- Lines the pivot hubs of a weight bench, between hub and axle, so that seat and back swing quietly without grease.
- The axle is plated steel, 16 mm across.
- Each hub is a steel tube, 25 mm outside, reamed to 20 mm. One of these pieces goes in at each end, and the shortest hub is 22.8 mm long.
- Datum: the hub's end face. The next steel face is at least 2.25 mm away, and the hub must not rub on it.
- Load: up to 3.2 kN radially on one piece, when a user sits on the nose of the seat.
- Motion: slow swings of up to about 105°, a few times in each session.
- It must stay in the hub when the axle is drawn out.
- Six in each bench, 60,000 a year.

Slow, dry movement against plated steel suits nylon, so this is a PA6 moulding with a flange. The flange is 2 mm thick and 25 mm across, like the hub. It keeps the hub's steel end off its neighbour and fits the 2.25 mm gap.

The shank is 9 mm long, so two fit in the shortest hub with room between them. It is 20.2 mm across, a 0.2 mm press fit in the reamed hole, and its last 1.5 mm tapers by 0.5 mm on the radius to start it straight.

Pressing in can close the bore by as much as the fit. I therefore mould it at 16.4 mm, which still leaves 0.2 mm on the axle. The bore opens to 16.6 mm at the tip as draft, and a 0.5 mm chamfer at the flange leads the axle in.

Over the 9 mm that the hub backs, the bearing pressure is 3,200 / (16 x 9) = 22 MPa, acceptable for nylon that hardly moves under load.

The model, in FreeCAD:

```python
"""Bushing."""

import FreeCAD as App
import Part
from FreeCAD import Vector

HUB = (25, 3)
HUB_BORE = 20
BUSH_FLANGE, BUSH_L, BUSH_BORE, BUSH_TIGHT = 2, 9, 16.4, 0.1

seat, bore, rim = HUB_BORE / 2 + BUSH_TIGHT, BUSH_BORE / 2, HUB[0] / 2
points = [
    Vector(x, 0, z)
    for x, z in [
        (bore + 0.5, BUSH_FLANGE), (bore, BUSH_FLANGE - 0.5), (bore, 0), (bore + 0.1, -BUSH_L),
        (seat - 0.5, -BUSH_L), (seat, 1.5 - BUSH_L), (seat, 0),
        (rim, 0), (rim, BUSH_FLANGE),
    ]
]
profile = Part.Face(Part.makePolygon(points + [points[0]]))
bushing = profile.revolve(Vector(0, 0, 0), Vector(0, 0, 1), 360)

result = bushing
Part.show(result)
```
